We need the rear wall of a small three-sided tower that holds the upper bearing of an upright axle on a wearable wooden hand.

Heights are measured from the top of the base plate, widths from the wall's centre line.
- The 3 mm base plate has a notch 9.8 mm wide at the centre, open to the rear.
- The bearing deck, 3 mm thick, has its middle at 52.5 mm. It reaches the wall with a tab 8 mm wide, at the centre.
- The two side walls are 57 mm high and leave 28.5 mm between them.
- The axle pushes the deck sideways, along this wall, with up to 18 N. The side walls stand nearly square to that push and help little.
- It should be light and let the builder see the axle turn.
- Pressed together without glue; 3,000 a year.

Since the side walls hardly help, this wall must keep the tower from racking. It is therefore as wide as the gap allows: 28 mm, and 57 mm high like its neighbours. It is laser-cut from 3 mm birch plywood with the grain upright.

A 10 mm tab grips the notch by 0.2 mm. If it held the push alone, it would see 18 x 52.5 / (3 x 10² / 6) = 19 MPa, under a third of the sheet's strength, and the wall's broad foot on the plate relieves it. A tight hole of 7.8 x 2.9 mm takes the deck's tab, with 3 mm of wood above it.

Nine windows of 4.5 x 10 mm show the axle and save weight. The posts between them are 3.5 mm wide and the outer ones 3.75. The lowest row starts 6 mm up, which leaves a solid strip above the tab.

CAD program (CadQuery, mm):

```python
"""Back wall."""

import cadquery as cq

T = 3
GRIP, FACE_GRIP = 0.2, 0.1      # a mortise is this much smaller than its tab or peg: between the cut edges, and across the sheet
LEAD = 0.5                      # lead-in of pegs and tabs
TAB_LONG = 10
TOWER_H = 57
BACK_WALL_HALF = 14
DECK_TAB = 8
DECK_W = 52.5


def mortise(x, y, length=T, thickness=T):
    """Tight hole for a peg or tab."""
    return (
        cq.Workplane("XY")
        .center(x, y)
        .rect(length - GRIP, thickness - FACE_GRIP)
        .extrude(T, both=True)
    )


def tab(length, height=T):
    """Tab with a lead-in, pointing down from the bottom edge."""
    half = length / 2
    return (
        cq.Workplane("XY")
        .polyline([
            (-half, 1),
            (-half, LEAD - height),
            (LEAD - half, -height),
            (half - LEAD, -height),
            (half, LEAD - height),
            (half, 1),
        ])
        .close()
        .extrude(T / 2, both=True)
    )


wall = (
    cq.Workplane("XY")
    .box(2 * BACK_WALL_HALF, TOWER_H, T, centered=(True, False, True))
    .edges("|Z")
    .edges(">Y")
    .fillet(2)
)

windows = (
    cq.Workplane("XY")
    .center(0, 25)
    .rarray(8, 14, 3, 3)
    .rect(4.5, 10)
    .extrude(T, both=True)
)

result = (
    wall
    .union(tab(TAB_LONG))
    .cut(mortise(0, DECK_W, length=DECK_TAB))
    .cut(windows)
)
```
